Each folding propeller blade of our drone swings on one of these: two to a rotor, twelve to a machine, 2,400 a year.

Count from the floor of a 7 mm recess in the hub. The recess is 1.8 mm deep. Then come a 0.5 mm plastic washer, the blade's 6 mm thick eye with a 7.2 mm hole, and another 0.5 mm washer. A 2 mm cap plate with a 7 mm hole closes the stack at 10.8 mm. An M4 bolt runs through the middle, and its nut, on a washer over the cap, must be able to set how stiffly the blade turns.

At 6,000 rpm the blade pulls sideways with 1.8 kN. The bolt shouldn't carry that. The joint gets wet with spray and rain.

The pull is shared by the hub's recess and the cap, 900 N each, so the part works as a short beam between them. With 6.95 mm outside and a 4.2 mm bore for the bolt, its section modulus is 28.6 mm³. The bending moment is about 2.6 N m, which gives 90 MPa. Stainless 303 carries that unhardened, resists the spray, and turns well from bar.

The outside has only 0.05 mm of play in its seats, so hub and cap both take their share at once. Pressure on the seats stays below 80 MPa.

Length is the other choice. At 10.5 mm the bush ends 0.3 mm below the cap's top. The nut therefore presses on the cap, the washers and the eye, and sets the friction. A bush as long as the stack would stop the nut first and leave the blade loose.

The model, in build123d:

```python
"""Blade bush."""

from build123d import *

HUB_T = 5
EYE_T = 6
PIVOT_D = 7
PIVOT_BORE = 4.2
WASHER_T = 0.5
HUB_CAP_T = 2
HUB_H = HUB_T + EYE_T + 2 * WASHER_T
PIVOT_SEAT, PIVOT_PLAY = 1.8, 0.05
PIVOT_L = PIVOT_SEAT + HUB_H - HUB_T + HUB_CAP_T - 0.3  # short of the cap's top, so that the nut sets the blade's friction


def ring(outside, inside, plane=Plane.XY):
    with BuildSketch(plane) as face:
        Circle(outside / 2)
        Circle(inside / 2, mode=Mode.SUBTRACT)
    return face.sketch


with BuildPart() as bush:
    extrude(ring(PIVOT_D - PIVOT_PLAY, PIVOT_BORE), PIVOT_L)

result = bush.part
```
